Fingers must not reach the nip where a guide roller runs on the robot's mast. Design the guard for one roller; there are two per robot, so 80 a year.

Datum: on the carriage plate's face, at the mast's centreline, level with the roller's axis. The mast slides past. The roller runs on its corner rail, which lies 14 to 32 mm above the plate and whose crest is 45 mm from the centreline; farther from the plate, the mast's side steps back to 37 mm. At the ends of the lift's travel, the end stops' feet run in between rail and plate. The roller is 80 mm in diameter, its axis 79 mm from the centreline, and it can shift 0.75 mm when adjusted. It occupies 11 to 35 mm above the plate. A 21 mm cap reaches 40 mm, and a 16 mm bolt head stands on that; a key must still reach the bolt. The plate offers M5 threads 72 mm out and 53.5 mm to either side.

Slurry and concrete chips fall on it all day.

The roller needs a cover on every side but the one where the mast runs. I fold a hat from 2 mm stainless steel 304 sheet, which bends cleanly at a 2 mm radius, and close its outer end with a fifth bend.

It is 88 mm wide, which leaves 2 mm beside the roller before adjustment. The open edge stops 3 mm short of the rail's crest, and the end wall stops 1 mm above the plate. The corners stay unwelded: their gaps are under 6 mm across, too small for a fingertip.

Past the rail, a straight edge would leave 11 mm to the mast, enough for a finger. So the crown, and the side walls above the rail, reach 8 mm farther, to 40 mm from the centreline, which leaves 3 mm. The walls are notched round the rail, 3 mm clear of it and 4.2 mm at its sloping flank. The hat goes on from the side, lifted over the bolt's head.

The 14 mm slot between plate and rail leads to the roller too, and a hat that is lowered over the bolt can't reach under the rail to close it. I ask the carriage plate's designer for a block there at each roller, screwed to the plate: 12 mm thick, 80 mm long and 27 to 47 mm from the centreline, hollowed to a 42 mm radius round the roller. It leaves 2 mm to the rail's face, and just under 6 mm across at the flank beside the hat's edge. To clear it, I ask the end stops' designer to cut their feet back from 64 to 40 mm, with their screws 28 mm from the stop's face; the threads in mast and boom move with them. Without the block the slot stays open, and the robot must not run.

The crown lies level with the roller's cap, 42 mm high outside. A 17.5 mm window lets the 16 mm bolt head through, so the bolt can be tightened with the guard on. Two 16 mm feet carry the M5 screws. Tumbling takes off the sharp edges. Aluminium would be lighter, but anodising does not protect it here: cement slurry is near pH 12, and the film dissolves above about pH 9. Stainless steel 304 needs no coating.

CAD program (CadQuery, mm):

```python
"""Roller guard, folded from stainless steel 304."""

import cadquery as cq

Z = cq.Vector(0, 0, 1)
CLEAR = {3: 3.4, 4: 4.5, 5: 5.5, 6: 6.6, 8: 9, 10: 11, 12: 13.5}
BEAM_W = 90
RAIL, RECESS, VEE = 18, 8, 5
WEB_U = BEAM_W / 2 - RECESS  # the mast's side, past the rail
PLATE_GAP = 14
ROLLER_W = 24
GROOVE_D = 68
ROLLER_REACH = BEAM_W / 2 + GROOVE_D / 2 + 0.02
ROLLER_AT = PLATE_GAP + RAIL / 2 - ROLLER_W / 2
ROLLER_CAP_T = 5
GUARD_W = 88
GUARD_OUT = 127
GUARD_GAP = 3
GUARD_FOOT, GUARD_SCREW = 16, (-72, 9.5)
COVER_T = 2
COVER_R = 2
COVER_AT = ROLLER_AT + ROLLER_W + ROLLER_CAP_T


def outline(points):
    """A polygon with rounded corners; a third number is that corner's own radius."""
    corners = [p[:2] for p in points]
    shape = cq.Sketch().polygon(corners + corners[:1])
    for x, y, r in points:
        if r:
            shape.reset().vertices(cq.selectors.NearestToPointSelector((x, y, 0))).fillet(r)
    return shape.reset()


def bent(middle, t, r):
    """The section of sheet t thick, bent to inner radius r, whose middle runs through these corners."""
    points = [cq.Vector(*p) for p in middle]
    ways = [(b - a).normalized() for a, b in zip(points, points[1:])]
    left, right = [], []
    for p, a, b in zip(points, ways[:1] + ways, ways + ways[-1:]):
        mitre, turn = Z.cross(a + b) * (t / 2 / (1 + a.dot(b))), a.cross(b).z
        inner, outer = (r, r + t) if abs(turn) > 1e-6 else (0, 0)
        left.append(((p + mitre).x, (p + mitre).y, inner if turn > 0 else outer))
        right.append(((p - mitre).x, (p - mitre).y, outer if turn > 0 else inner))
    return outline(right + left[::-1])


BOLT_WINDOW = 17.5  # covers and guards pass over the roller bolts' heads


def guard(width, height, hem):
    """A hat on the carriage plate, shut at the end away from the mast. The origin is on the mast's middle."""
    wall, crown, foot, reach = (width - COVER_T) / 2, height - COVER_T / 2, width / 2 + GUARD_FOOT, COVER_R + COVER_T + 2
    start, end, edge = reach - GUARD_OUT, COVER_T / 2 - GUARD_OUT, -WEB_U - GUARD_GAP
    section = bent(
        [(-foot, COVER_T / 2), (-wall, COVER_T / 2), (-wall, crown), (wall, crown), (wall, COVER_T / 2), (foot, COVER_T / 2)],
        COVER_T,
        COVER_R,
    )
    flap = bent([(edge, crown), (end, crown), (end, hem)], COVER_T, COVER_R)
    return (
        cq.Workplane("YZ", origin=(start, 0, 0))
        .placeSketch(section)
        .extrude(edge - start)
        .union(cq.Workplane("XZ").placeSketch(flap).extrude(width / 2 - reach, both=True))
    )


crest, top = -BEAM_W / 2 - GUARD_GAP, PLATE_GAP + RAIL + GUARD_GAP
# the rail passes here
rail = (
    cq.Workplane("XZ")
    .polyline([(crest, -1), (-WEB_U, -1), (-WEB_U, top), (crest + VEE, top), (crest, top - VEE)])
    .close()
    .extrude(GUARD_W, both=True)
)

screw_y = GUARD_W / 2 + GUARD_SCREW[1]
hat = (
    guard(GUARD_W, COVER_AT + COVER_T, 1)
    .cut(rail)
    .copyWorkplane(cq.Workplane("XY", origin=(0, 0, COVER_AT + COVER_T)))
    .pushPoints([(-ROLLER_REACH, 0)])
    .hole(BOLT_WINDOW, COVER_T)
    .copyWorkplane(cq.Workplane("XY", origin=(0, 0, COVER_T)))
    .pushPoints([(GUARD_SCREW[0], -screw_y), (GUARD_SCREW[0], screw_y)])
    .hole(CLEAR[5], COVER_T)
)

result = hat
```
